A small quadcopter has two front arms, 5 mm thick, whose roots lie side by side on its bottom plate; this part holds them down from above. Measured from the craft's centre, x to either side and y towards the nose, each root is crossed by two M3 screws from below, at (±10, 36.5) and (±18, 28.5). The first pair runs on into 6 mm posts that stand on this part. The second pair ends here and can be turned only from below. Each arm carries 26 N upwards at its motor, 111 mm beyond this part's outer edge, and its heel reaches 22 mm behind that edge. A circuit board ends at y = 22, and a loop of eight wires, 8 mm wide, bulges from it to y = 26.4. A stick-on wire clip, 7 x 6 mm, needs a flat place at (3, 37). Dry outdoor use; 2,000 a year.

The arm levers against the outer edge with about 26 x 133 / 22 = 157 N. From there to the line of the screws is at most 6 mm, so the plate bends under about 940 N mm. Across the holes some 16 mm of width is left. At 2.5 mm thick that is 16.7 mm³ and 56 MPa, which 7075-T6 carries easily. The plate is routed from sheet.

It is 44.6 mm wide and covers both roots, so one piece ties the two arms together. Its inner edge lies at y = 23.5, clear of the board, and steps out to 27.5 in the middle to let the wire loop past. The outer corners are cut off at a slant, roughly square to the arms.

The post screws pass through 3.1 mm holes with a 0.3 mm lead-in underneath, where the screws enter. The outer holes are 4.2 mm, for press-in nuts, so nobody has to hold a loose nut above. The middle stays plain for the clip.

The part in CadQuery (millimetres):

```python
"""Front clamp plate, drawn underside up: z = 0 is its upper face on the craft. x and y are the craft's, y towards the nose."""

import cadquery as cq

PLATE_T = 2.5
ROOT_INNER, ROOT_OUTER = (10, 36.5), (18, 28.5)  # the two screws of an arm
ROOT_HOLE = 3.1
PRESS_NUT_HOLE = 4.2
CLAMP_OUTLINE = [(0, 27.5), (11.5, 27.5, 1.5), (14, 23.5, 1.5), (22.3, 23.5, 3), (22.3, 31.5, 3), (13.5, 41.5, 2.5), (0, 41.5)]
EDGE = 0.3  # lead-in on the holes of the post screws


def pair(x, y):
    return [(x, y), (-x, y)]


plate = cq.Workplane("XY").polyline([p[:2] for p in CLAMP_OUTLINE]).close().extrude(PLATE_T)
for x, y, r in CLAMP_OUTLINE[1:-1]:
    plate = plate.edges(cq.selectors.NearestToPointSelector((x, y, PLATE_T / 2))).fillet(r)
plate = plate.mirror("YZ", union=True)

plate = (
    plate.faces(">Z")
    .workplane(origin=(0, 0, PLATE_T))
    .pushPoints(pair(*ROOT_INNER))
    .cskHole(ROOT_HOLE, ROOT_HOLE + 2 * EDGE, 90)
    .pushPoints(pair(*ROOT_OUTER))
    .hole(PRESS_NUT_HOLE)
)

result = plate
```
